- Carries one corner of a router's table frame above the machine bed.
- Stands on a foot plate, 104 x 50 mm, whose top is the datum. Two M10 cap screws, with heads 16 mm across, hold that plate 36 mm to each side of the post's axis. A key must reach them.
- At 107 mm height it meets the flat underside of a joist 50 mm wide.
- Load downward: a quarter of 185 kg, table and work, plus 200 N of cutting force at the corner, together about 650 N.
- Load sideways: 50 N, a quarter of the cutting force. Movement here shows in the engraving.
- Both neighbours are mild steel.
- Below a coolant tray, so drips are possible.
- Yearly need: 1,200.

Strength is no issue here; sideways stiffness matters more. I use S235 square tube, 40 x 40 x 3 mm, sawn to 107 mm.

Its second moment, with the outer corners rounded at 3 mm, is 99,000 mm⁴. Taken as a plain cantilever, it moves 50·107³/(3·206000·99000) = 0.001 mm under the side load. The 650 N on 436 mm² is 1.5 MPa.

The width is set by what is around it. The screw heads begin 28 mm from the axis and the tube ends at 20 mm, which leaves 8 mm beside each head. On top, the 50 mm joist overhangs by 5 mm on each side, which gives room for a fillet weld.

The wall of 3 mm welds easily to the thicker foot. The post has no holes.

The part in build123d (millimetres):

```python
"""Table post."""

from functools import cache
from itertools import pairwise
from build123d import *

CUT = Mode.SUBTRACT


def pair(half, middle=0):
    return (middle - half, middle + half)


TUBE_WALL = 3
BED_Z = 530
SEAT_H = 62
TRAY_Z = 785
BEARER_T = 8
FOOT_T = 8
JOIST_H = 70
TABLE_POST = 40
JOIST_TOP = TRAY_Z - BEARER_T


def block(x, y, z, mode=Mode.ADD, on=Plane.XY):
    """A box between the given limits."""
    with Locations(on.location * Pos(sum(x) / 2, sum(y) / 2, sum(z) / 2)):
        Box(abs(x[1] - x[0]), abs(y[1] - y[0]), abs(z[1] - z[0]), mode=mode)


def outline(points, radius=0):
    with BuildSketch() as sketch:
        area = sum(a[0] * b[1] - a[1] * b[0] for a, b in pairwise([*points, points[0]]))
        Polygon(*(points if area > 0 else points[::-1]), align=None)
        if radius:
            fillet(sketch.vertices(), radius)
    return sketch.sketch


def oblong(x, y, radius=0):
    return outline([(x[0], y[0]), (x[1], y[0]), (x[1], y[1]), (x[0], y[1])], radius)


def prism(sketch, z, mode=Mode.ADD, on=Plane.XY, taper=0):
    """Extrudes a sketch, or a list of them, between two heights."""
    faces = [on.offset(z[0]) * face for one in (sketch if isinstance(sketch, list) else [sketch]) for face in one.faces()]
    extrude(faces, amount=z[1] - z[0], taper=taper, mode=mode)


def tube(w, h, z, wall=TUBE_WALL):
    prism(oblong(pair(w / 2), pair(h / 2), wall), z)
    block(pair(w / 2 - wall), pair(h / 2 - wall), z, CUT)


@cache
def make_table_post():
    with BuildPart() as post:
        tube(TABLE_POST, TABLE_POST, (0, JOIST_TOP - JOIST_H - BED_Z - SEAT_H - FOOT_T))
    return post.part


result = make_table_post()
```
